The robot's base has a window through which a fitter inspects and renews a stop pin. Please design what closes it.

Take the middle of the four tapped M5 holes as datum; they lie 34 mm to each side and 32 mm above and below. The window's sill is 40 mm below the datum. The window is 50 mm wide there and 54 mm at the top, where it runs out through the base's rim, 41 mm above the datum. The seat around it is flat, as cast, and 85 mm wide. The turret sweeps past 43.5 mm above the datum, and a grease plug begins 43 mm below it.

It takes knocks but no working load. The space behind is open to the gap under the turret and drains itself, so dust and splashes need only be turned away. We build 300 robots a year with one each.

This has to shield an opening, not seal it, because the space behind is open at the top anyway. So there is no gasket, and a flat plate on the cast seat is enough.

It is an 82 mm square of 2 mm mild steel, cut by laser, tumbled and painted. A laser needs no tool, which suits 300 a year.

The width leaves 14 mm of overlap beside the window at its widest. The top edge ends level with the base's rim, 41 mm above the datum, and so stays 2.5 mm clear of the turret. The lower edge covers the sill by 1 mm and stays 2 mm above the grease plug.

Four 5.5 mm holes take the M5 screws, with at least 4 mm of metal outside each. The corners are rounded to 3 mm for the fitter's hands.

CAD program (CadQuery, mm):

```python
"""Stop cover."""

import cadquery as cq

CLEARANCE = {3: 3.4, 4: 4.5, 5: 5.5, 6: 6.6, 8: 9, 10: 11, 12: 13.5}


def corners(x, y):
    return [(x, y), (-x, y), (-x, -y), (x, -y)]


SHEET = 2
STOP_COVER_SIZE = (82, 82)
STOP_COVER_SCREWS = corners(34, 32)


def make_stop_cover():
    """Closes the window at which the stop pin of axis 1 is looked at and renewed"""
    return (
        cq.Workplane("XY")
        .box(*STOP_COVER_SIZE, SHEET, centered=(True, True, False))
        .edges("|Z")
        .fillet(3)
        .faces(">Z")
        .workplane(origin=(0, 0, SHEET))
        .pushPoints(STOP_COVER_SCREWS)
        .hole(CLEARANCE[5])
    )


result = make_stop_cover()
```
